A delivery robot looks for stairs with two small distance sensors, each 254 mm above the ground and aimed 20 degrees below level, and this piece holds one of them. It hangs under a level sheet on two M3 screws, 20 mm apart, whose line is the datum; the sensor weighs 4 g, stands on a 34 × 8 mm foot with M3 screws 26 mm apart, and the middle of that foot belongs 46 mm ahead of the datum and 3 mm below the sheet's underside. A moulded skin lies 7 mm below the same underside, the place is dry but shaken by door sills, and 6,000 are needed a year.

Only the angle matters here: one degree of error moves the spot on the ground by about 38 mm. The load is a few grams, so plain DC01 sheet, 2 mm thick, is enough, lasered and bent once by 20 degrees and then zinc plated.

The foot runs 45 mm back from the bend, 7 mm past its two 3.4 mm holes. The tilted seat is just 13 mm long. With the sheet's thickness it ends 6.4 mm below the mounting face, and beyond about 15 mm it would touch the skin. Both are 34 mm wide, the length of the sensor's own foot.

The sensor's screws go into M3 threads cut straight into the sheet. Two millimetres give four turns, plenty for 4 g, and there is no room for nuts underneath.

The part in build123d (millimetres):

```python
"""Cliff bracket."""

from functools import cache
from build123d import *

THIN = 2
SIDES = (-1, 1)
CLEAR = {3: 3.4, 4: 4.5, 5: 5.5, 6: 6.6, 8: 9}  # ISO 273 clearance holes, medium
SENSOR_PITCH = 26
CLIFF_TILT = 20
CLIFF_BRACKET = (34, 45, 13)
CLIFF_SCREWS = [(s * 10, -38) for s in SIDES]
X, Y, Z = Vector(1, 0, 0), Vector(0, 1, 0), Vector(0, 0, 1)
UP, DOWN = (Align.CENTER, Align.CENTER, Align.MIN), (Align.CENTER, Align.CENTER, Align.MAX)
CUT = Mode.SUBTRACT


def at(point, way=Z, across=None):
    """A place whose z points along way."""
    way = Vector(way)
    return Location(Plane(point, x_dir=across if across is not None else (Y if abs(way.X) > 0.9 else X), z_dir=way))


def pins(points, way, d, length, mode=Mode.ADD, end_d=None):
    """Cylinders, or cones that end in end_d, from each point along way."""
    with Locations(*[at(p, way) for p in points]):
        if end_d is None:
            Cylinder(d / 2, length, align=UP, mode=mode)
        else:
            Cone(d / 2, end_d / 2, length, align=UP, mode=mode)


def holes(points, way, d, depth, end_d=None):
    pins(points, way, d, depth, CUT, end_d)


def shape(plane, *corners):
    """A polygon on the plane; a third number rounds that corner."""
    if sum(a[0] * b[1] - b[0] * a[1] for a, b in zip(corners, corners[1:] + corners[:1])) < 0:
        corners = corners[::-1]
    with BuildSketch(plane) as outline:
        Polygon(*[c[:2] for c in corners], align=None)
        for c in corners:
            if len(c) > 2:
                fillet(outline.vertices().sort_by_distance((*c[:2], 0))[0], c[2])
    return outline.sketch


def folded(plane, t, *line):
    """The section of a sheet whose middle follows the line, bent at an inner radius of t."""
    points = [Vector(*p) for p in line]
    ways = [(b - a).normalized() for a, b in zip(points, points[1:])]
    faces = {1: [], -1: []}
    for p, a, b in zip(points, ways[:1] + ways, ways + ways[-1:]):
        mitre, turn = Z.cross(a + b) / (1 + a.dot(b)), a.cross(b).Z
        for side, corners in faces.items():
            q = p + mitre * (side * t / 2)
            corners.append((q.X, q.Y) if abs(turn) < 1e-6 else (q.X, q.Y, t if turn * side > 0 else 2 * t))
    return shape(plane, *faces[1], *faces[-1][::-1])


def level(points, z):
    return [(x, y, z) for x, y in points]


SENSOR_EARS = [(s * SENSOR_PITCH / 2, 0) for s in SIDES]
CLIFF_SEAT = Rot(-CLIFF_TILT, 0, 0) * Pos(0, CLIFF_BRACKET[2] - 4.5, THIN / 2)  # where a sensor stands on its bracket


@cache
def make_cliff_bracket():
    """Hangs under the level sheet and aims a sensor ahead and down; its origin is the bend, 38 ahead of the datum and 1 below the sheet's underside."""
    width, foot, seat = CLIFF_BRACKET
    tip = Vector(seat, 0).rotate(Axis.Z, -CLIFF_TILT)
    with BuildPart() as bracket:
        extrude(folded(Plane.YZ, THIN, (-foot, 0), (0, 0), (tip.X, tip.Y)), amount=width / 2, both=True)
        holes(level(CLIFF_SCREWS, THIN / 2), -Z, CLEAR[3], THIN)
        with Locations(*[CLIFF_SEAT * Pos(*p) for p in SENSOR_EARS]):
            Cylinder(1.5, THIN, align=DOWN, mode=CUT)
    return bracket.part


result = make_cliff_bracket()
```
